A sewer crawler's tether plugs in at the rear, and this piece carries the socket. Measured from the hull's rear face, the wall is 11 mm thick and has a 28 mm bore with four M4 threads round it, 16 mm above and below the axis and 27 mm to each side. A potted socket, 24 mm in diameter and 12 mm long, must sit inside with its wires passing into the hull. The plug's nose is 24 mm in diameter, enters 12 mm and seals in the same bore; its 32 mm flange is held by a hand nut with an M36 × 1.5 thread. The rear tyres reach 65 mm behind the wall on both sides, and a gloved hand must still turn the nut. The tether may be pulled with 750 N. Inside is gas at 1.5 bar, outside sewage. 200 are needed a year.

The nut has to be within reach behind the tyres, so I put the plug's seat 75 mm from the wall. That makes a long, mostly round piece, turned from 303 stainless bar, which stands sewage without a coating.

A 10 mm spigot with an O-ring groove seals in the hull's bore. The 24 mm bore is 24 mm deep: 12 mm for the socket and 12 mm for the plug's nose. It ends at a shoulder, so that plugging in cannot push the socket inward, and an 18 mm way takes the wires on. With the plug off, the gas pushes the socket outward with 68 N, so it is glued in, which also seals it.

The flange is 64 × 48 × 10 mm. Behind it the body is 50 mm round, which leaves 2.9 mm beside the 7 mm screw heads. The four flats milled on it, 44 mm across, end short of the heads and give them no more room. The 750 N pull and 92 N of gas force on the spigot load each M4 screw with about 210 N. The thinnest ring that carries the pull, in the thread's run-out, is 33.6 mm outside and 24 mm inside and sees under 2 MPa.

CAD program (build123d, mm):

```python
"""Tail housing. z = 0 is the hull's rear face; z runs rearward and x up."""

from build123d import *

CLEARANCE = {1.6: 1.8, 2: 2.4, 2.5: 2.9, 3: 3.4, 4: 4.5}  # ISO 273 medium
SLIP = 0.04
LEAD = 0.5  # lead-in chamfer
GROOVE = {1.5: (2.1, 1.15), 2: (2.8, 1.55)}  # O-ring cord: width and depth of its groove
Z = Vector(0, 0, 1)
SIDES = (-1, 1)  # either side of the axis
TAIL_FLANGE = (48, 64, 10)
TAIL_FLANGE_D = 76
TAIL_AF = 44
TAIL_BODY = 59
TAIL_END = 75
TAIL_THREAD = 36
TAIL_SPIGOT, TAIL_BORE, TAIL_INSERT = 28, 18, 24
TAIL_SCREWS = [(a * 16, s * 27) for a in SIDES for s in SIDES]  # up, across


def along(point, way, across=None):
    """A place at point whose z runs along way."""
    return Location(Plane(origin=point, z_dir=way, x_dir=across))


def outline(*points):
    with BuildSketch(mode=Mode.PRIVATE) as sketch:
        with BuildLine():
            Polyline(*points, close=True)
        make_face()
    return sketch.sketch


def prism(sketch, plane, start, end, mode=Mode.ADD):
    """A sketch laid on a plane and extruded from start to end along the plane's normal."""
    extrude(plane.offset(start) * sketch, end - start, dir=plane.z_dir, mode=mode)


def rounded(length, width, radius=0, at=(0, 0)):
    with BuildSketch(mode=Mode.PRIVATE) as sketch:
        with Locations(at):
            if radius * 2 == min(length, width):
                SlotOverall(max(length, width), min(length, width), rotation=90 * (width > length))
            elif radius:
                RectangleRounded(length, width, radius)
            else:
                Rectangle(length, width)
    return sketch.sketch


def turned(*points, mode=Mode.ADD, place=Location()):
    """Revolves a profile of (diameter, z) about z."""
    section = place * Plane.XZ.location * outline(*[(d / 2, z) for d, z in points])
    revolve(section, Axis.Z.located(place), mode=mode)


def stepped(z, steps, lead, sign, mouths):
    """The profile of a stepped shaft (sign 1) or bore (-1), its outside corners chamfered."""
    points = [(0, z)]
    for k, (d, end) in enumerate(steps):
        before = min(lead, max(0, sign * (d - steps[k - 1][0]) / 5)) if k else lead * mouths[0]
        after = min(lead, max(0, sign * (d - steps[k + 1][0]) / 5)) if k + 1 < len(steps) else lead * mouths[1]
        points += [(d - 2 * sign * before, z), (d, z + before)] if before > 0.1 else [(d, z)]
        points += [(d, end - after), (d - 2 * sign * after, end)] if after > 0.1 else [(d, end)]
        z = end
    return points + [(0, z)]


def shaft(z, *steps, lead=LEAD, place=Location()):
    """Round stock from z through steps of (diameter, where it ends)."""
    turned(*stepped(z, steps, lead, 1, (1, 1)), place=place)


def bore(z, *steps, lead=LEAD, mouths=(1, 1), place=Location()):
    """A bore from z through steps of (diameter, where it ends); mouths says which ends have a lead-in."""
    turned(*stepped(z, steps, lead, -1, mouths), mode=Mode.SUBTRACT, place=place)


def groove(d0, d1, z0, z1, place=Location()):
    turned((d0, z0), (d1, z0), (d1, z1), (d0, z1), mode=Mode.SUBTRACT, place=place)


def piston_groove(d, z, cord):
    """An O-ring's groove about z on a spigot that enters a bore of d."""
    width, depth = GROOVE[cord]
    groove(d - 2 * depth, d + 0.2, z - width / 2, z + width / 2)


def sink(points, way, *profile):
    """Sinks a hole of that profile, (diameter, depth), at each point."""
    with BuildPart(mode=Mode.PRIVATE) as tool:
        turned((0, profile[0][1]), *profile, (0, profile[-1][1]))
    with Locations(*[along(point, way) for point in points]):
        add(tool.part, mode=Mode.SUBTRACT)


def drill(points, way, d, depth, lead=0):
    sink(points, way, *([(d + 2 * lead, 0), (d, lead)] if lead else [(d, 0)]), (d, depth))


def flats(across, z0, z1, angles=(0, 180)):
    for angle in angles:
        prism(Rot(0, 0, angle) * rounded(10, 40, at=(across / 2 + 5, 0)), Plane.XY, z0, z1, Mode.SUBTRACT)


high, wide, thick = TAIL_FLANGE
with BuildPart() as housing:
    shaft(-10, (TAIL_SPIGOT - SLIP, 0), (TAIL_FLANGE_D, thick), (TAIL_AF + 6, TAIL_BODY), (TAIL_THREAD, TAIL_END), lead=1)
    prism(rounded(high, wide), Plane.XY, -10, TAIL_END, Mode.INTERSECT)
    flats(TAIL_AF, thick, TAIL_BODY, range(0, 360, 90))
    groove(TAIL_THREAD - 2.4, TAIL_THREAD + 1, TAIL_BODY, TAIL_BODY + 4)
    piston_groove(TAIL_SPIGOT, -5, 2)
    bore(-10, (TAIL_BORE, TAIL_END - 24), (TAIL_INSERT, TAIL_END))
    drill([(a, b, thick) for a, b in TAIL_SCREWS], -Z, CLEARANCE[4], thick)

result = housing.part
```
